This plate carries one driven and one clamping wheel of a scanner carriage that runs on a band round a pipe. x runs along the pipe from the band's middle, y towards the carriage's middle.

- Drive housing: 42 mm barrel at (−76.5, 0); three M4 on a 54 mm circle at 0°, 120° and 240°.
- Clamping wheel's carrier at (80.5, −5.7): a 65 mm bearing, 7 mm wide, above a housing's 10.9 mm long pilot of the same diameter; three M4 at 39.5 mm radius, at 90°, 180° and 270°.
- Gear housing on top: M5 at (−52, 30) and (−96, 30).
- Motor rest: M4 at (±12, 2).
- Lever post: M6 at (−86, −41). Its stop pin: 8 mm at (−4, −48).
- Side plates: inner faces 210 mm apart, covering y above 26.3; M8 bolts at y = 44 and 74.
- Threads that stay free here: two M6, 15 mm deep, in the edge at y = −56, at x = ±60, where the mirror-image plate carries a beam; M4 for an eye at (103, −38).

The wheels are forced apart with 2,180 N, 33.5 mm below the plate. Used outdoors; 40 a year.

Both wheel bores must stay parallel under load, so I mill the plate from one piece of 6061-T6 and anodise it. Thickness follows from the clamping bore: 7 mm of bearing and 10.9 mm of pilot need 18 mm. That also leaves 5 mm of metal on each side of the M8 threads in the edges.

The wheel force bends the plate with about 2,180 N × 43.6 mm = 95 N m. Between the bores a solid 24 mm rib and the outer edge carry it, at roughly 55 MPa, far below what 6061-T6 bears. So there is metal to spare: a window goes right through towards the carriage's middle, and a pocket 15 mm deep from below leaves a 3 mm skin. Rib, outer edge and skin together have 20,700 mm⁴, so over the pocket's 94 mm the load leans the wheels apart by 95,000 × 94 / (69,000 × 20,700) = 0.0063 rad, or 0.36°. That opens them by 0.27 mm at the band, which the sprung clamping wheel follows. The lean itself stays, so as drawn the bores do not keep parallel under load. Without the pocket, 33,000 mm⁴ would still leave 0.22°. But the spring keeps the load steady, so the clamping bore and the face below that seats its housing must be milled out of square, lower end towards the driven wheel, by the lean measured on a first plate, about 0.36°. The load then pushes the bores parallel. The pocket steps round the stop pin, which keeps its full depth of metal.

Towards the clamping wheel the plate widens to x = 120 to surround the large bore, but only below y = 26.4, where the 7 mm fillet begins. At the side plate's lower end, 0.1 mm further down, it stands out by just 0.1² / (2 × 7) = 0.0007 mm, so the side plate still lies flat.

CAD program (CadQuery, mm):

```python
"""Rear wing plate."""

import math
import cadquery as cq


def polar(radius, degrees, centre=(0, 0)):
    return (centre[0] + radius * math.cos(math.radians(degrees)), centre[1] + radius * math.sin(math.radians(degrees)))


PITCH = {3: 0.5, 4: 0.7, 5: 0.8, 6: 1.0, 8: 1.25}
CORE = {3: 2.5, 4: 3.3, 5: 4.2, 6: 5.0, 8: 6.8}
CLEAR = {3: 3.4, 4: 4.5, 5: 5.5, 6: 6.6, 8: 9.0}
LEAD_IN = 0.5
BEARING_GRIP = 0.01
BAND_W = 125
WING_T = 18
WING_X, WING_FRONT, WING_BACK, WING_NOSE, WING_NOSE_R = 105, -56, 84, -120, 41
WING_POCKET_DEPTH, WING_POCKET_R = 15, 7
WING_CORNER, WING_EYE = (23, 11), (-103, -38)
WING_POCKET = [(-44, -48, 7), (-5, -48, 6.5), (-5, -39, 2), (13, -39, 2), (13, -48, 6.5), (50, -48, 7), (50, -12, 7), (-44, -12, 7)]  # round the stop pin
WING_WINDOW = [(-44, 12), (42, 12), (42, 39), (79, 39), (79, 80), (-79, 80), (-79, 40), (-44, 40)]
PIVOT_Y, SLOT_Y, HINGE_THREAD = 74, 44, 17.5
BEAM_SCREW_X, BEAM_THREAD = 60, 15
WHEEL_ROOT = 28
WHEEL_X = (BAND_W + WHEEL_ROOT) / 2
BEARING_61810 = (50, 65, 7)
TUBE_D = 42
TUBE_PCD = 54
TUBE_SCREWS = [polar(TUBE_PCD / 2, a) for a in (60, 180, 300)]
CENTRES = 30
HOUSING_SCREWS = [(52, CENTRES), (96, CENTRES)]
REST_SCREWS = [(-12, 2), (12, 2)]
THROW = 7
PINCH_ANGLE = 35
PINCH_TUBE_SCREWS = [polar(39.5, a) for a in (-90, 0, 90)]
ECCENTRIC_AT = polar(-THROW, 90 - PINCH_ANGLE, (-WHEEL_X, 0))
LEVER_AT = (86, -41)
LEVER_BACK = -11
STOP_PIN = (8, 45)
STOP_AT = (4, LEVER_AT[1] + LEVER_BACK + STOP_PIN[0] / 2)


def tapped(part, workplane, points, m, depth):
    return (
        part.copyWorkplane(workplane)
        .pushPoints(points)
        .cboreHole(CORE[m], m, depth, depth + 3 * PITCH[m])
    )


def rim(d):
    """Picks the circular edges of a bore."""
    return lambda edge: math.isclose(edge.radius(), d / 2, abs_tol=1e-4)


def outline(points):
    """A sketch through corners (x, y, radius)."""
    corners = [p[:2] for p in points]
    sketch = cq.Sketch().polygon([*corners, corners[0]])
    for x, y, radius in points:
        sketch = sketch.reset().vertices(cq.selectors.NearestToPointSelector((x, y, 0))).fillet(radius)
    return sketch.reset()


GEAR_AT, ECCENTRIC_BORE = (WHEEL_X, 0), BEARING_61810[1] - 2 * BEARING_GRIP
WING_TUBE_SCREWS = [(WHEEL_X + x, y) for x, y in TUBE_SCREWS]
WING_PINCH_SCREWS = [(ECCENTRIC_AT[0] + x, ECCENTRIC_AT[1] + y) for x, y in PINCH_TUBE_SCREWS]


def make_wing_plate():
    plate = outline([(WING_X, WING_FRONT, 3), (WING_X, WING_BACK, 3), (-WING_X, WING_BACK, 3), (-WING_X, WING_CORNER[0], 7),
                     (WING_NOSE, WING_CORNER[1], 20), (WING_NOSE, WING_FRONT, WING_NOSE_R)])
    pocket = outline(WING_POCKET)
    window = outline([(*p, WING_POCKET_R) for p in WING_WINDOW])
    wing = (
        cq.Workplane("XY").placeSketch(plate).extrude(WING_T)
        .cut(cq.Workplane("XY").placeSketch(pocket).extrude(WING_POCKET_DEPTH))
        .cut(cq.Workplane("XY").placeSketch(window).extrude(WING_T))
    )

    # bearing and tube seats with their lead-ins
    top = cq.Workplane("XY", origin=(0, 0, WING_T))
    wing = wing.copyWorkplane(top).pushPoints([GEAR_AT]).hole(TUBE_D)
    wing = wing.faces("<Z").edges("%CIRCLE").filter(rim(TUBE_D)).chamfer(LEAD_IN)
    wing = wing.copyWorkplane(top).pushPoints([ECCENTRIC_AT]).hole(ECCENTRIC_BORE)
    wing = wing.edges("%CIRCLE").filter(rim(ECCENTRIC_BORE)).chamfer(LEAD_IN)

    wing = (
        wing.copyWorkplane(top)
        .pushPoints([*WING_TUBE_SCREWS, *WING_PINCH_SCREWS, *REST_SCREWS, WING_EYE]).hole(4)
        .pushPoints(HOUSING_SCREWS).hole(CLEAR[5])
        .pushPoints([LEVER_AT]).hole(6)
        .pushPoints([STOP_AT]).hole(STOP_PIN[0])
    )

    for side in (-1, 1):
        end = cq.Workplane(cq.Plane(origin=(side * WING_X, 0, WING_T / 2), xDir=(0, 1, 0), normal=(side, 0, 0)))
        wing = tapped(wing, end, [(PIVOT_Y, 0), (SLOT_Y, 0)], 8, HINGE_THREAD)
    front = cq.Workplane("XZ", origin=(0, WING_FRONT, WING_T / 2))
    return tapped(wing, front, [(-BEAM_SCREW_X, 0), (BEAM_SCREW_X, 0)], 6, BEAM_THREAD)


piece = make_wing_plate()

result = piece.mirror("YZ")
```
